We need the wall support for a small patch panel, 30,000 a year. Datum: wall plane z = 0, centre x = y = 0.

The panel's steel plate, 254 × 56 × 1.5 mm plus 0.12 of coat, rests with its underside at z = 38.5. Its long edges have notches 11.8 wide at x = ±100.5, with floors at y = ±25.9. Behind it hangs a body down to z = 10.9, 39.3 wide, but only 25.2 beyond x = ±103.1.

The plate also goes in face down for wiring. Then 0.2 mm labels lie under its edges, and a raised rim 27 wide and 2 deep, out to x = ±108, faces the wall.

Fingers alone must free the panel, under 30 N a point. Expect 36 N of pull at a notch and 150 N tool blows toward the wall. Cables enter from ends, sides and wall. The installer brings two 4 to 4.5 mm screws.

Stay within 280 × 95 × 55 mm. Dry rooms, V-0, at most two slides in a mould.

The catches have to spring, so I mould the whole support in ABS V0 and let the catches be part of it. Two 3.3 mm walls stand on a 4 mm base. Windows 67 mm long leave three uprights a side, which carry the plate and take the tool's blows. The ends are open and so is much of the base.

Four arms stand outside the walls, tied only at the root. They are about 28 mm long and 2.6 mm thick there, and their hooks reach 1.4 mm over the plate. That bend costs about 7 N and 0.7% strain. The hooks' undersides sit at 40.4 mm, which leaves 0.4 mm for coat and labels. A slide from each end forms the gaps under them, and cores from below hollow the thick roots.

Four inner ribs guide the 27 mm rim with 0.2 mm a side, so a reversed panel cannot slide and push its hooks open. Two feet at opposite corners have open 5 mm screw slots.

CAD program (CadQuery, mm):

```python
"""Bracket."""

from math import radians, tan

import cadquery as cq

DRAFT, FINE_DRAFT = 0.75, 0.5
BRACKET_L, BRACKET_W, BRACKET_H = 253, 46, 38.5
FLOOR, WALL, FLOOR_DRAFT, WALL_R = 4, 3.3, 1.5, 0.8
WINDOW_X, WINDOW_L, SILL = 52.5, 67, 8.5
CABLE_W = 26  # openings in the base
END_HOLE_X, END_HOLE_L = 108, 22
TIE_SLOT_Y, TIE_SLOT_L, TIE_SLOT_W = 10.5, 20, 7
FOOT_W, FOOT_REACH, FOOT_R = 18, 41, 2
SCREW_SLOT, FORK_SCREW_Y = 5, 28.5  # for wall screws of 4 to 4.5
L_SCREW_X, L_SCREW_Y = 116, 32  # the second foot is an L, open toward the end
ARM_X, ARM_W, ARM_IN, ARM_OUT, ARM_ROOT, ARM_R = 100.5, 12, 26.1, 28.9, 12, 1
ROOT_CORE_Y, ROOT_CORE_L, ROOT_CORE_W, ROOT_CORE_H = 24.3, 7.6, 3.8, 9
HOOK_NOSE, HOOK_LAND, HOOK_TIP, HOOK_TOP, HOOK_PLAY = 24.5, 0.8, 1.5, 48, 0.4  # the play takes the plate's coat and, reversed, its labels
RIB_X, RIB_T, RIB_PLAY = 104.5, 2.6, 0.2  # side stops for the rim of a reversed panel, end stops for the panel's body
PLATE_T = 1.5
BEZEL_W = 27
PLATE_TOP = BRACKET_H + PLATE_T
HOOK_Z = PLATE_TOP + HOOK_PLAY


def corners(x, y):
    return [(i * x, j * y) for i in (-1, 1) for j in (-1, 1)]


def lean(height, angle=DRAFT):
    return height * tan(radians(angle))


def rounded(length, width, radius):
    return cq.Sketch().rect(length, width).vertices().fillet(radius)


def base_outline(inset=0):
    """The base frame with its two feet, drawn in by the inset."""
    slot_w = SCREW_SLOT + 2 * inset
    return (
        cq.Sketch()
        .push([(-foot_x, -FOOT_REACH / 2), (foot_x, FOOT_REACH / 2)])
        .rect(FOOT_W - 2 * inset, FOOT_REACH - 2 * inset)
        .push([(-foot_x, -FOOT_REACH)])
        .slot(2 * (FOOT_REACH - FORK_SCREW_Y), slot_w, 90, mode="s")
        .push([(BRACKET_L / 2, L_SCREW_Y)])
        .slot(BRACKET_L - 2 * L_SCREW_X, slot_w, mode="s")
        .reset()
        .vertices("<Y or >Y or >X")
        .fillet(FOOT_R - inset)
        .reset()
        .rect(BRACKET_L - 2 * inset, BRACKET_W - 2 * inset)
        .clean()
    )


def hook_relief(length):
    """The gap under a hook, which widens toward the bracket's end."""
    width, height = ARM_IN - HOOK_NOSE + 0.3, HOOK_Z - ARM_ROOT

    def gap(grow=0):
        return (
            cq.Sketch()
            .push([(ARM_IN - width / 2, ARM_ROOT + height / 2)])
            .rect(width + 2 * grow, height + 2 * grow)
            .reset()
            .vertices(">X and <Y")
            .fillet(ARM_R + grow)
        )

    wide_end = gap(lean(length, FINE_DRAFT)).moved(cq.Location((0, 0, length)))
    return (
        cq.Workplane("YZ", origin=(ARM_X - ARM_W / 2 - 0.5, 0, 0))
        .placeSketch(gap(), wide_end)
        .loft(ruled=True)
    )


def hook_arm():
    wall_y, top_y = BRACKET_W / 2, ARM_OUT - lean(HOOK_TOP - FLOOR)
    points = [(wall_y - 1, 0), (wall_y, 0), (ARM_OUT, FLOOR), (top_y, HOOK_TOP), (top_y - HOOK_TIP, HOOK_TOP),
              (HOOK_NOSE, HOOK_Z + HOOK_LAND), (HOOK_NOSE, ARM_ROOT), (wall_y - 1, ARM_ROOT)]
    side = cq.Sketch().polygon(points + points[:1]).vertices(">Y").fillet(0.6)

    foot, head = ARM_W / 2 - lean(FLOOR, FLOOR_DRAFT), ARM_W / 2 - lean(HOOK_TOP - FLOOR)
    half = [(foot, 0), (ARM_W / 2, FLOOR), (head, HOOK_TOP)]
    points = [(ARM_X + x, z) for x, z in half] + [(ARM_X - x, z) for x, z in half[::-1]]
    front = cq.Sketch().polygon(points + points[:1]).vertices(">Y").fillet(1)

    return (
        cq.Workplane("YZ", origin=(ARM_X, 0, 0))
        .placeSketch(side)
        .extrude(ARM_W, both=True)
        .intersect(cq.Workplane("XZ").placeSketch(front).extrude(-FOOT_REACH))
        .cut(hook_relief(ARM_W + 1))
    )


def root_cores():
    return (
        cq.Workplane("XY")
        .pushPoints(corners(ARM_X, ROOT_CORE_Y))
        .placeSketch(rounded(ROOT_CORE_L, ROOT_CORE_W, 1))
        .extrude(ROOT_CORE_H, taper=FLOOR_DRAFT)
    )


def four_ways(part):
    return part.mirror("XZ", union=True).mirror("YZ", union=True)


foot_x = (BRACKET_L - FOOT_W) / 2
flare = lean(FLOOR, FLOOR_DRAFT)

# base frame with its two feet
bracket = (
    cq.Workplane("XY")
    .placeSketch(base_outline(flare), base_outline().moved(cq.Location((0, 0, FLOOR))))
    .loft(ruled=True)
)
for places, length, width in (
    ([(-WINDOW_X, 0), (WINDOW_X, 0)], WINDOW_L, CABLE_W),
    ([(END_HOLE_X, 0)], END_HOLE_L, CABLE_W),
    ([(0, -TIE_SLOT_Y), (0, TIE_SLOT_Y)], TIE_SLOT_L, TIE_SLOT_W),
):
    bracket = bracket.cut(
        cq.Workplane("XY")
        .pushPoints(places)
        .placeSketch(rounded(length + 2 * flare, width + 2 * flare, 3 + flare))
        .extrude(FLOOR, taper=FLOOR_DRAFT)
    )

# side walls, whose windows leave three uprights each
walls = (
    cq.Workplane("XY", origin=(0, 0, FLOOR))
    .pushPoints([(0, -(BRACKET_W - WALL) / 2), (0, (BRACKET_W - WALL) / 2)])
    .rect(BRACKET_L, WALL)
    .extrude(BRACKET_H - FLOOR, taper=DRAFT)
)
bracket = (
    bracket.union(walls)
    .edges()
    .filter(
        lambda e: abs(e.Center().z - FLOOR) < 0.01
        and abs(abs(e.Center().y) - (BRACKET_W / 2 - WALL)) < 0.01
    )
    .fillet(WALL_R)
)
sill_x, top_x = WINDOW_L / 2 - lean(BRACKET_H), WINDOW_L / 2
window = (
    cq.Sketch()
    .polygon([(-sill_x, 0), (sill_x, 0), (top_x, BRACKET_H), (-top_x, BRACKET_H), (-sill_x, 0)])
    .vertices("<Y")
    .fillet(0.8)
)
bracket = bracket.cut(
    cq.Workplane("XZ")
    .pushPoints([(-WINDOW_X, SILL), (WINDOW_X, SILL)])
    .placeSketch(window)
    .extrude(BRACKET_W, both=True)
)

# a rib inside each end upright
foot, back = BEZEL_W / 2 + RIB_PLAY - lean(BRACKET_H - FLOOR, FINE_DRAFT), (BRACKET_W - WALL) / 2
ribs = (
    cq.Workplane("XY", origin=(0, 0, FLOOR))
    .pushPoints(corners(RIB_X, (foot + back) / 2))
    .rect(RIB_T, back - foot)
    .extrude(BRACKET_H - FLOOR, taper=FINE_DRAFT)
)
bracket = bracket.union(ribs)

# four hooked arms, cored out under their roots
bracket = bracket.union(four_ways(hook_arm())).cut(root_cores())

result = bracket
```
